- Inner skin between a furnace's hot vessel and its outer rear cover. It catches the vessel's radiant heat, and fan air carries that away on both sides.
- Datum: the middle of the cover's opening, which is 790 wide and 891 high.
- It is held on four M5 bushes at 550 x 520, centred, which stand 16 from the cover's inner face.
- The cover's air slots lie within 74 of the opening's upper and lower edges and must stay free.
- On the vessel side, steel bars end 35 away.
- A thermocouple head 36 across sits on the centre line, 19.5 below the middle. Its terminals end less than 3 from the shield, and two 5.5 mm cables lead downward from them.
- It bears only its own weight, and comes off with the cover.
- 60 a year.

The shield has to stop radiation and guide air, and it carries nothing. Thin sheet will do: 0.91 DC01, laser cut, folded and given heat-resistant paint. It weighs about 3.9 kg, some 10 N on each of its four screws.

At 720 high it ends 85.5 from the opening's upper and lower edges, 11.5 clear of the cover's slots. At 750 wide it leaves 20 to the uprights.

Both upright edges fold 12 toward the cover. They stiffen the sheet and, ending 5 short of the cover, make an upright flue of the gap. Top and bottom stay flat, because folds there would choke it.

The thermocouple's terminals nearly touch the sheet, so I cut a slot 60 wide and 160 high. Its upper round end is centred on the thermocouple and leaves 12 round the head. The rest runs downward, where the cables go. The screw holes are 5.5.

The part in build123d (millimetres):

```python
"""Rear shield."""

from build123d import *

THIN_SHEET = 0.91
SHEET = 1.52
CLEAR = {3: 3.4, 4: 4.5, 5: 5.5, 6: 6.6, 8: 9, 10: 11}  # clearance holes, ISO 273
MID_Z = 554
TOP_Z = 1480
TUBE = 35
HIGH_BAY = (MID_Z, TOP_Z - TUBE)
REAR_SHIELD = (750, 720)
SHIELD_FOLD = 12
SHIELD_SCREW = 100
PROBE_SLOT = (160, 60)
PROBE_Z = 980
DOWNWARD = (Align.CENTER, Align.CENTER, Align.MAX)
RIGHT = (1, 0, 0)
LEFT = (-1, 0, 0)
REAR = (0, 1, 0)
FRONT = (0, -1, 0)


def middle(span):
    return (span[0] + span[1]) / 2


def extent(span):
    return span[1] - span[0]


def grid(dx, dy, nx=2, ny=2):
    return [((i - (nx - 1) / 2) * dx, (j - (ny - 1) / 2) * dy) for i in range(nx) for j in range(ny)]


def tray(w, h, folds, t=SHEET):
    """Folded sheet with its face on z = 0 and folds (lower, right, upper, left) toward -z; inside radius t."""
    r = 2 * t
    low, right, high, left = (r if fold else 0 for fold in folds)
    flat_w, flat_h, x, y = w - left - right, h - low - high, (left - right) / 2, (low - high) / 2
    edges = (((x, -h / 2, 0), FRONT, flat_w), ((w / 2, y, 0), RIGHT, flat_h), ((x, h / 2, 0), REAR, flat_w), ((-w / 2, y, 0), LEFT, flat_h))
    with BuildPart() as sheet:
        with Locations((x, y)):
            Box(flat_w, flat_h, t, align=DOWNWARD)
        for fold, (at, out, long) in zip(folds, edges):
            if fold:
                with BuildSketch(Plane(at, x_dir=out, z_dir=(out[1], -out[0], 0))):
                    with BuildLine():
                        RadiusArc((-r, 0), (0, -r), r)
                        Polyline((0, -r), (0, -fold), (-t, -fold), (-t, -r))
                        RadiusArc((-t, -r), (-r, -t), -t)
                        Line((-r, -t), (-r, 0))
                    make_face()
                extrude(amount=long / 2, both=True)
    return sheet.part


def shield_screws(size):
    return grid(size[0] - 2 * SHIELD_SCREW, size[1] - 2 * SHIELD_SCREW)


def heat_shield(size):
    """Its face looks at the vessel; the two folds make a flue of the gap to the panel."""
    with BuildPart() as shield:
        add(tray(*size, (0, SHIELD_FOLD, 0, SHIELD_FOLD), THIN_SHEET))
        with Locations(*shield_screws(size)):
            Hole(CLEAR[5] / 2)
    return shield.part


with BuildPart() as shield:
    add(heat_shield(REAR_SHIELD))
    with BuildSketch():  # room for the thermocouple's terminals and cables
        with Locations((0, PROBE_Z - middle(HIGH_BAY) + extent(PROBE_SLOT) / 2)):
            SlotOverall(*PROBE_SLOT, rotation=90)
    extrude(amount=-THIN_SHEET, mode=Mode.SUBTRACT)

result = shield.part
```
